A robot draws fresh air through a filter cup that stands up through its top cover. The joint between them must be closed, so that no air comes from inside the body and no cleaning liquid runs down there.
- The cup is 54 mm outside, with a flange of 68 mm.
- The cover has a 58 mm hole round the cup. Its underside lies parallel to the flange, 4 mm above it.
- The cover is a formed plastic sheet and strays by some tenths of a millimetre.
- It is lifted off for service and must come away freely.
- Wiped with chlorine and peroxide cleaners.
- 200 a year.

A soft ring can take up the cover's error, so I choose closed-cell EPDM foam: open cells would let air and liquid through.

The free thickness is 6 mm. In the 4 mm gap it is squeezed by 2 mm, a third, which leaves contact even where the cover stands a few tenths high, without pushing the thin sheet up.

The ring is 54 mm inside, so the cup centres it, and 68 mm outside, level with the flange. Past the cover's 58 mm hole that gives a sealing band 5 mm wide. It is glued to the flange only, and the cover lifts off it.

It is cut flat from sheet by laser; 200 a year does not repay a punching die.

CAD program (build123d, mm):

```python
"""Intake gasket."""

from build123d import *

FILTER_D = 50
CUP_WALL = 2
INTAKE_GASKET = (68, 6, 2)


def turned(profile):
    """Revolves a closed outline of (r, z) about Z; a third number rounds that corner."""
    with BuildSketch(Plane.XZ) as section:
        Polygon(*(corner[:2] for corner in profile), align=None)
        for r, z, radius in (corner for corner in profile if len(corner) == 3):
            fillet(section.vertices().sort_by_distance((r, z, 0))[0], radius)
    revolve(section.sketch, Axis.Z)


def turned_piece(profile):
    with BuildPart() as piece:
        turned(profile)
    return piece.part


outside = INTAKE_GASKET[0]
bore = FILTER_D + 2 * CUP_WALL
z0 = 0
z1 = INTAKE_GASKET[1]

result = turned_piece([(bore / 2, z0), (outside / 2, z0), (outside / 2, z1), (bore / 2, z1)])
```
